Rear cover of a drone's gamma probe, with its sockets. Origin on the probe's axis, z up, seen in the drone's own x.
- Body: 84 × 74 mm outside, corners 10 mm in radius, centred at z = 4.
- Four M3 screws at (±36, ±22) go into inserts whose metal flanges, 6 mm across, stand 2 mm out of the body. A foam gasket, 3 mm thick when free, lies round them, and the flanges set its squeeze.
- Panel sockets with nuts inside: M12 at (−22, 20), M20 at (13, 14), M16 at (−15, −5).
- Two soft pads on the inside hold the electronics' carrier, at (±18, −22.5).
- It must stay tight against water jets for years, though the screws are left alone between services.
- 30 a year.

Plastic creeps under a screw head, and then the gasket loses its squeeze. That is the lid's main problem.

I keep it a plain plate, 4 mm thick, printed in PA12 powder like any small run of this size, and take the screws' force out of the plastic. Each screw hole is 5.2 mm and takes a steel sleeve, 5 mm across and as long as the lid is thick. With a washer under the head, the force runs through washer, sleeve and insert flange, metal to metal. The lid itself only has to press the foam from 3 mm to 2 mm.

The outline matches the body's, so the gasket is covered to its edge. The outer rim has a 1 mm chamfer.

The socket holes are 0.3 mm over their threads: 12.3, 20.3 and 16.3 mm. The inside is flat, so nuts and pads sit anywhere without special seats.

The part in CadQuery (millimetres):

```python
"""Probe lid."""

import cadquery as cq

INSERT_LEN = 6
LONG_INSERT = 8
BODY_END = 235
BODY_W = 84
BODY_Z = (-33, 41)
BODY_R = 10
BODY_SCREW = (36, 22)
LID_T = 4
GASKET_GAP = LONG_INSERT - INSERT_LEN
LID_SLEEVE = (5, 3.2, LID_T)
PORTS = {"Probe power socket": (-22, 20, 12), "Probe network socket": (13, 14, 20), "Probe USB socket": (-15, -5, 16)}  # x, z, thread


def corners(x, y):
    return [(x, y), (-x, y), (-x, -y), (x, -y)]


def at_y(y):
    """The XZ plane at that y; it faces forward."""
    return cq.Workplane("XZ", origin=(0, y, 0))


part = (
    at_y(BODY_END + GASKET_GAP)
    .center(0, sum(BODY_Z) / 2)
    .rect(BODY_W, BODY_Z[1] - BODY_Z[0])
    .extrude(-LID_T)
    .edges("|Y")
    .fillet(BODY_R)
    .faces(">Y")
    .edges()
    .chamfer(1)
)

part = part.cut(
    at_y(BODY_END + GASKET_GAP)
    .pushPoints(corners(*BODY_SCREW))
    .circle((LID_SLEEVE[0] + 0.2) / 2)
    .extrude(-LID_T)
)
for x, z, d in PORTS.values():
    part = part.cut(at_y(BODY_END + GASKET_GAP).moveTo(x, z).circle((d + 0.3) / 2).extrude(-LID_T))

result = part
```
